Design the skin of a removable cabinet side panel through which all supplies enter. Coordinates are (distance from the base's front end, height above the floor), in mm.

It covers an opening with corners (118, 192), (641, 192), (641, 907), (339, 907) and (118, 789). A sponge seal lies 3 to 15 mm outside the opening's edge. Six M5 posts hold the panel: (94, 210), (665, 210), (94, 730), (665, 730), (380, 931) and (640, 931). A separate flat-bar rim, 8 mm deep, is welded behind its edge and stiffens it.

The next panel begins at 683, the deck is at 150, and the sloping console's side comes down from (400, 975) to (70, 848). Three cable glands and an air coupling, all with M20 threads, enter near the rear edge, clear of each other's 24 mm hexagons. Fitters lift it off by hand. IP54; 300 a year.

With a rim behind its edge, the skin can be plain 2 mm DC01, laser-cut and flat.

It overlaps the opening by 38 mm all round. That covers the seal and leaves a strip outside it for the screws, so their 5.5 mm holes need no sealing. The outline runs from 80 to 679 along and from 154 to 945 up, which leaves 4 mm to the next panel and to the deck. The front upper corner is cut off at a slant and rounded R80, to stay under the console's side.

The four 20.3 mm supply holes stand in one column at 610, inside the seal, at 660, 745, 830 and 880 up. The closest two are 50 mm apart, so a spanner fits between their hexagons.

Hands meet these edges each time the panel comes off, so they are broken by 0.3 mm on both faces.

The model, in OpenSCAD:

```openscad
// Far panel.

$fn = 192;

CLEAR = 5.5;  // M5
EDGE_BREAK = 0.3;
SHEET = 2;
DOOR = [[80, 154, 9], [679, 154, 9], [679, 945, 9], [330, 945, 80], [80, 812, 80]];
FAR_SCREWS = [each grid(571, 520, 379.5, 470), [380, 931], [640, 931]];
GLAND_HOLE = 20.3;
GLANDS = [[610, 660], [610, 830], [610, 880]];  // mains, guards and the reset station at the gate
AIR_INLET = [610, 745];
eps = 0.01;

// The corners of a rectangle.
function grid(dx, dy, x = 0, y = 0) =
    [for (i = [-1, 1], j = [-1, 1]) [x + i * dx / 2, y + j * dy / 2]];

// The arc that rounds corner p = [x, y, radius] between corners a and b, counterclockwise.
function corner(a, p, b, inset) =
    let (
        start = atan2(p.y - a.y, p.x - a.x) - 90,
        end = atan2(b.y - p.y, b.x - p.x) - 90,
        turn = (end - start + 360) % 360,
        r = p[2],
        back = r * tan(turn / 2),
        centre = [p.x + back * sin(start) - r * cos(start),
                  p.y - back * cos(start) - r * sin(start)],
        steps = ceil($fn * turn / 360)
    )
    [for (i = [0 : steps])
        let (angle = start + turn * i / steps)
        centre + (r - inset) * [cos(angle), sin(angle)]];

// The outline through the corners [x, y, radius], moved inwards by inset.
function outline(points, inset = 0) =
    let (n = len(points))
    [for (i = [0 : n - 1])
        each corner(points[(i + n - 1) % n], points[i], points[(i + 1) % n], inset)];

module bore(d, at) {
    for (p = at)
        translate([p.x, p.y, -eps])
            cylinder(d = d, h = SHEET + 2 * eps);
}

// A convex sheet with its outer edges broken on both sides.
module skin(shape) {
    hull() {
        linear_extrude(SHEET)
            polygon(outline(shape, EDGE_BREAK));
        translate([0, 0, EDGE_BREAK])
            linear_extrude(SHEET - 2 * EDGE_BREAK)
                polygon(outline(shape));
    }
}

difference() {
    skin(DOOR);
    bore(CLEAR, FAR_SCREWS);
    bore(GLAND_HOLE, [each GLANDS, AIR_INLET]);
}
```
